A planet gear needs an axle that sticks out from one side of a carrier plate. The datum is the plate's face, z = 0, with the planet on the minus side.

- Plate: 5 mm thick, with a 5 H7 hole through it, chamfered 0.2 mm x 45 degrees at its mouth on the planet's side.
- Planet: 6 mm wide, bore 9.33 mm. It runs on 16 loose needles of 1.5 mm that roll directly on this part, with about 0.01 mm of play.
- A washer at each end of the planet: 0.5 thick, 6.5 bore, 12 outside. Total end play about 0.2 mm.
- Nothing else keeps the planet from sliding off.
- A fixed steel washer lies at z = -8.45. Leave 0.25 mm to it. The carrier may drift until they touch, with a few newtons.
- Worst load 370 N, centred 3.6 mm from the plate.
- Greased, 10,000 hours; 4,500 pieces a year.

Needles roll on the surface itself, so this is 100Cr6 hardened to 60 HRC. The raceway is 9.33 - 3 - 0.01 = 6.32 mm.

The stem steps down to 5.02 mm, tight in the plate. The step seats on the plate's face, so the 7.2 mm from head to shoulder fixes the planet's end play, whatever the pressing force. A head 10 mm across and 1 mm thick keeps the planet on and leaves the 0.25 mm to the fixed washer.

Bending is greatest where the stem enters the plate: 370 x 3.6 over a section modulus of 12.4 mm³ is about 107 MPa, low for this steel. A 0.2 mm radius softens both corners. The chamfer of the plate's hole clears the one at the stem. The one under the head reaches 6.72 mm across, past the washer's 6.5 bore, so that washer stops about 0.03 mm short of the head; some 0.17 mm of end play is left, still about what is asked. The stem is 4.8 mm long, just short of the far face, with a 15 degree lead-in so that it starts straight. After turning and hardening, one plunge of a shaped wheel grinds stem, shoulder, raceway and the underside of the head together.

CAD program (CadQuery, mm):

```python
"""First pin. Its shoulder seats on the carrier and sets the planet's end play; its head runs against the thrust washer.

Drawn the other way up from the brief: z = 0 is the underside of the head, and the stem points down from the plate's face at z = -7.2.
"""

from math import radians, tan
import cadquery as cq

EDGE = 0.3  # usual chamfer
PIN_GRIP = 0.02
LEAD_L, LEAD_ANGLE = 0.6, 15  # lead-in of the planet pins
FLOAT = 0.1
PLANET1_W = 6
PIN_HOLE = 6.3  # round a pin of this size the 16 needles leave about 0.35 mm free in all
PIN_D = PIN_HOLE + PIN_GRIP
WASHER_T = 0.5
PIN_HEAD_D, PIN_HEAD_T, PIN_STEM_D, PIN_STEM_L = 10, 1, 5, 4.8  # first pins
PIN1_L = PLANET1_W + 2 * (WASHER_T + FLOAT)  # from head to shoulder
MOUTH = 0.2

stem, tip = PIN_STEM_D + PIN_GRIP, -PIN1_L - PIN_STEM_L
corners = [
    (0, tip),
    (stem / 2 - LEAD_L * tan(radians(LEAD_ANGLE)), tip),
    (stem / 2, tip + LEAD_L),
    (stem / 2, -PIN1_L),
    (PIN_D / 2, -PIN1_L),
    (PIN_D / 2, 0),
    (PIN_HEAD_D / 2, 0),
    (PIN_HEAD_D / 2, PIN_HEAD_T),
    (0, PIN_HEAD_T),
]
inner_corners = [(stem / 2, -PIN1_L), (PIN_D / 2, 0)]

result = (
    cq.Workplane("XZ")
    .polyline(corners)
    .close()
    .revolve(360, (0, 0, 0), (0, 1, 0))
    .faces(">Z")
    .edges()
    .chamfer(EDGE)
    .edges("%CIRCLE")
    .filter(lambda e: any(abs(e.radius() - r) < 1e-3 and abs(e.Center().z - z) < 1e-3 for r, z in inner_corners))
    .fillet(MOUTH)
)
```
